This part closes the underside of a spray drone's sealed 44 V electronics bay; 150 a year are needed. From the bay's centre, six 10 mm sleeves that carry the frame's bolts pass at radius 138.6 (30° and every 60°), and M3 screws (for the walls, 2.9 mm tapping screws) at x 103 and 137, y ±90.5 (tube clamps, reaching x 140, y 94.5) and at radius 118.3, ±53.2° (walls), repeated every 120°; the circuit board's four stand at the centre and at radius 64 (70°, 190°, 310°), and the 20 × 42 battery socket at radius 57, 130°, has one 28 mm to either side. Grommets for 20 mm holes sit at radius 92 (−80°, 40°, 160°) and 88 (22°), for 10 mm holes at 84 (262°) and 86 (318°), and an 8 mm vent at 88 (200°), all made for a 2 mm panel; 2.1 mm is free between tubes and saddles.

Live solder joints stand just above this plate, so it should insulate: phenolic laminate, which also stands rain and spray. The grommets ask for 2 mm, and that leaves 0.1 mm of the free height for sealant.

Laminate creeps under a bolt. The six holes for the sleeves are therefore 10.6 mm, 0.3 mm clear all round, and the bolt force stays in the metal as long as the plate is thinner than the 2.1 mm that is free. Sheet sold as 2 mm may measure 2.2 mm, 0.1 mm too much, and the bolts would then squeeze the laminate. The drawing therefore limits the thickness to 1.9 to 2.05 mm, which keeps at least 0.05 mm free. Each sheet is measured before it is cut, and one outside these limits isn't used.

The outline follows what it carries. Its three long edges lie 141 mm from the centre and its shoulders 95.5 mm out, 1 mm beyond the tube clamps each way. Corners are rounded to 3 mm.

All 24 screw holes are 3.4 mm, plain clearance for M3, since threads in 2 mm laminate would strip. The socket's window is 20.4 × 42.4 mm with 5 mm corners. Everything is a through cut, so a router makes the plate from sheet in one set-up without tooling.

The part in CadQuery (millimetres):

```python
"""Floor."""

import math
import cadquery as cq

ARMS = 6
CORNER_R = 240  # from the centre to each corner of the frame's two crossed triangles of tube
SIDE_R = CORNER_R / 2
CROSS_R = SIDE_R / math.cos(math.radians(30))  # where an upper side crosses a lower one
PLATE_T = 2  # limits 1.9 to 2.05: only 2.1 is free between tubes and saddles, and the bolts must not squeeze the laminate
CRUSH_HOLE = 10.6
M3_CLEAR = 3.4
WALL_SCREW = (117.5, 14)  # from the middle and from the joint of two walls
FLOOR_PLAN = (141, 95.5, 98)
CLAMP_Y = 86.5
CLAMP_T = 8
CLAMP_SCREW = 17
ARM_SEAL_R, LEG_SEAL, CAMERA_SEAL, COMPASS_SEAL, BAY_VENT = 92, (88, 22), (84, 262), (86, 318), (88, 200)  # radius and angle
SEAL_HOLE = 20
SMALL_SEAL_HOLE = 10
VENT_HOLE = 8
SOCKET_AT = (57, 130)
SOCKET = (20, 42)
SOCKET_SCREW = 28
BOARD_SCREW_R = 64
BOARD_SCREWS = (70, 190, 310)
BOARD_ARMS = -20


def polar(r, angle):
    return (r * math.cos(math.radians(angle)), r * math.sin(math.radians(angle)))


def turned(x, y, angle):
    c, s = math.cos(math.radians(angle)), math.sin(math.radians(angle))
    return (x * c - y * s, x * s + y * c)


def body_plan(face, shoulder, inner):
    """Three long edges outside the upper tubes, which lie on the plate, and a shoulder square to the tube at each end."""
    third = [(inner, -shoulder), (face, -shoulder), (face, shoulder), (inner, shoulder)]
    return [turned(x, y, 120 * k) for k in range(3) for x, y in third]


CROSSINGS = [polar(CROSS_R, 30 + 60 * k) for k in range(6)]
CLAMP_SCREWS = [turned(SIDE_R + a * CLAMP_SCREW, b * (CLAMP_Y + CLAMP_T / 2), 120 * k) for k in range(3) for b in (1, -1) for a in (1, -1)]
WALL_SCREWS = [turned(WALL_SCREW[0], -side * WALL_SCREW[1], 120 * k + 60 * side) for k in range(3) for side in (1, -1)]
BOARD_POSTS = [polar(BOARD_SCREW_R, angle) for angle in BOARD_SCREWS] + [(0, 0)]
SOCKET_SCREWS = [turned(SOCKET_AT[0], side * SOCKET_SCREW, SOCKET_AT[1]) for side in (1, -1)]
ARM_SEALS = [(ARM_SEAL_R, BOARD_ARMS + 60 * (k - 1)) for k in range(0, ARMS, 2)]
FLOOR_SCREWS = CLAMP_SCREWS + WALL_SCREWS + BOARD_POSTS + SOCKET_SCREWS

socket = (
    cq.Workplane("XY")
    .rect(SOCKET[0] + 0.4, SOCKET[1] + 0.4)
    .extrude(PLATE_T)
    .edges("|Z")
    .fillet(5)
    .translate((SOCKET_AT[0], 0, 0))
    .rotate((0, 0, 0), (0, 0, 1), SOCKET_AT[1])
)

floor = (
    cq.Workplane("XY")
    .polyline(body_plan(*FLOOR_PLAN))
    .close()
    .extrude(PLATE_T)
    .edges("|Z")
    .fillet(3)
    .faces(">Z")
    .workplane(origin=(0, 0, PLATE_T))
    .pushPoints(CROSSINGS)
    .hole(CRUSH_HOLE)
    .pushPoints(FLOOR_SCREWS)
    .hole(M3_CLEAR)
    .pushPoints([polar(*at) for at in [*ARM_SEALS, LEG_SEAL]])
    .hole(SEAL_HOLE)
    .pushPoints([polar(*at) for at in (CAMERA_SEAL, COMPASS_SEAL)])
    .hole(SMALL_SEAL_HOLE)
    .pushPoints([polar(*BAY_VENT)])
    .hole(VENT_HOLE)
    .cut(socket)
)

result = floor
```
